A four-tooth stator for a single-phase fan motor is built up from sheets. This is the repeated sheet: 15 in each stator, closed by one end sheet, for a total height of 8 mm.

- The stator is pressed on a knurled band 9.65 mm across.
- Around it turns a four-pole magnet of 27.8 mm bore, anticlockwise seen from the inlet. The closest gap should be 0.4 mm.
- The rotor must never park where the current gives no torque.
- Each tooth carries about 41 µWb; keep it under 1.5 T.
- Each tooth takes 54 turns of 0.335 mm wire, laid by a flyer that needs slot openings of 2 mm or more, over 0.8 mm insulation.
- The sheets must leave the press as a firm pack, without glue or welding.
- 200,000 stators a year, so 3,000,000 of these sheets.

Three million sheets justify a progressive die, in 0.5 mm M400-50A electrical steel; sixteen sheets make the 8 mm.

The teeth are 3.8 mm wide: 41 µWb / (3.8 · 8 mm²) = 1.35 T. Each tooth's flux splits two ways in the yoke, so its 1.9 mm, half a tooth's width, is enough.

The shoes reach a radius of 13.5 mm, which gives the 0.4 mm gap. Each drops by 0.8 mm toward the tip that the magnet meets first. This uneven gap makes the rotor park to one side of the dead point. The slots' outer edge drops by 0.4 mm along with it, which keeps the shoe from thinning too far and lets insulators fit one way up only.

The slot openings are 2.2 mm for the flyer. The bore is 9.6 mm, 0.05 mm under the band.

Each tooth has a half-sheared peg, 1.22 mm across and 0.25 mm high, which the die presses into a 1.2 mm recess in the next sheet.

CAD program (CadQuery, mm):

```python
"""Lamination. Each tooth has a half-sheared peg, which the die presses into the next sheet."""

from math import cos, radians, sin
import cadquery as cq

POLES = 4
STATOR_R = 13.5
STATOR_BORE = 9.6
YOKE_R, SHOE_R, TOOTH_W, SLOT_GAP = 6.7, 11.8, 3.8, 2.2
SHOE_EASE = 0.8  # the gap tapers across each shoe, so the rotor parks in one place a pole, 5 degrees past its dead point
SLOT_EASE = SHOE_EASE / 2  # the slots taper with it, so the insulators fit the stack one way up only
SHEET_T = 0.5
INTERLOCK_R, INTERLOCK_D, INTERLOCK_H, INTERLOCK_FIT = 9, 1.2, 0.25, 0.02


def polar(r, degrees):
    return (r * cos(radians(degrees)), r * sin(radians(degrees)))


def shoes(r, ease):
    """A round of radius r that drops by ease across each pole, toward the tip that the magnet meets first."""
    outline = cq.Workplane("XY").moveTo(*polar(r - ease, -45))
    for pole in range(POLES):
        angle = pole * 360 / POLES
        outline = outline.threePointArc(polar(r - ease / 2, angle), polar(r, angle + 45))
        outline = outline.lineTo(*polar(r - ease, angle + 45))
    return outline.close()


def slots():
    """The four winding slots, with their openings."""
    tooth = cq.Workplane("XY").box(3 * STATOR_R, TOOTH_W, SHEET_T, centered=(True, True, False))
    openings = (
        cq.Workplane("XY")
        .polarArray(SHOE_R, 45, 360, POLES)
        .rect(4, SLOT_GAP)
        .extrude(SHEET_T)
    )
    return (
        shoes(SHOE_R, SLOT_EASE)
        .moveTo(0, 0)
        .circle(YOKE_R)
        .extrude(SHEET_T)
        .cut(tooth)
        .cut(tooth.rotate((0, 0, 0), (0, 0, 1), 90))
        .edges("|Z")
        .filter(lambda e: min(abs(e.Center().x), abs(e.Center().y)) < TOOTH_W)
        .fillet(0.4)
        .union(openings)
    )


def flat_sheet():
    return (
        shoes(STATOR_R, SHOE_EASE)
        .moveTo(0, 0)
        .circle(STATOR_BORE / 2)
        .extrude(SHEET_T)
        .cut(slots())
    )


sockets = (
    cq.Workplane("XY")
    .polarArray(INTERLOCK_R, 0, 360, POLES)
    .circle(INTERLOCK_D / 2)
    .extrude(INTERLOCK_H)
)
pegs = (
    cq.Workplane("XY", origin=(0, 0, SHEET_T))
    .polarArray(INTERLOCK_R, 0, 360, POLES)
    .circle((INTERLOCK_D + INTERLOCK_FIT) / 2)
    .extrude(INTERLOCK_H)
)

result = flat_sheet().cut(sockets).union(pegs)
```
